- Carries the hitch post of a trailer dolly and slides along the dolly's rail when unpinned.
- Datum: the centre of the rail's top. The rail is 50 mm square tube.
- Two 12 mm cross pins hold it, 27 mm in front of and behind the datum and 25 mm below it. The pins need about 1 mm of play.
- The post is 57 mm square tube with a 2.5 mm wall. It stands centrally over the datum and is welded on.
- Loads at the hitch ball: 3.56 kN down, with 1.5 times that as proof, and 400 N fore or aft, 355 mm above the datum.
- The post must neither pitch nor lean.
- Both rail and saddle carry a coat about 0.08 mm thick.
- Stays outdoors. 4,000 a year.

An upside-down U does this in one piece. Its web rests on the rail and takes the tongue load directly. Its cheeks stop the post leaning, and the two pins stop it pitching.

I laser-cut it from 5 mm S235 plate and bend it twice on a press brake, as 4,000 a year doesn't pay for a stamping die. The inside width is 51.5 mm, which leaves about 1.2 mm of play after coating. The cheeks hang 45 mm, which keeps 13.5 mm of plate under the 13 mm pin holes and stays clear of the rail's lower edge. The length is 92 mm.

The bends have a 10 mm outside radius, so the post's side walls stand over the curve, and the weld has to fill a groove up to 3.7 mm deep there. With the 400 N pull, this is the part's least certain place, and it needs a proof load.

The model, in FreeCAD:

```python
"""Saddle. Its web lies on z = 0, and its cheeks hang beside the rail."""

import FreeCAD as App
import Part
from FreeCAD import Vector

RAIL_TUBE = (50, 50, 3)
RAIL = RAIL_TUBE[0]
PLATE_T = 5
RAIL_PITCH = 27
SADDLE_L, SADDLE_W, SADDLE_DROP, CORNER_R = 92, RAIL + 1.5, 45, 3
SADDLE_PIN = dict(d=12, tip=48, straight=79, radius=20, angle=50, leg=16, hole=3, hole_turn=0)
PIN_PLAY = 1


def arch(width, height, radius):
    box = Part.makeBox(width, SADDLE_L, height, Vector(-width / 2, -SADDLE_L / 2, -SADDLE_DROP))
    top_edges = [
        e for e in box.Edges
        if e.BoundBox.ZMin > height - SADDLE_DROP - 0.01 and e.BoundBox.YLength > 1
    ]
    return box.makeFillet(radius, top_edges)


pin_holes = [
    Part.makeCylinder(
        (SADDLE_PIN["d"] + PIN_PLAY) / 2,
        2 * SADDLE_W,
        Vector(-SADDLE_W, y, -RAIL / 2),
        Vector(1, 0, 0),
    )
    for y in (-RAIL_PITCH, RAIL_PITCH)
]

saddle = arch(SADDLE_W + 2 * PLATE_T, SADDLE_DROP + PLATE_T, 2 * PLATE_T)
saddle = saddle.cut(arch(SADDLE_W, SADDLE_DROP, PLATE_T))
cheek_corners = [
    e for e in saddle.Edges
    if e.BoundBox.ZMax < -SADDLE_DROP + 0.01 and e.BoundBox.XLength > 1
]
saddle = saddle.makeFillet(CORNER_R, cheek_corners)
saddle = saddle.cut(pin_holes)

result = saddle
Part.show(result)
```
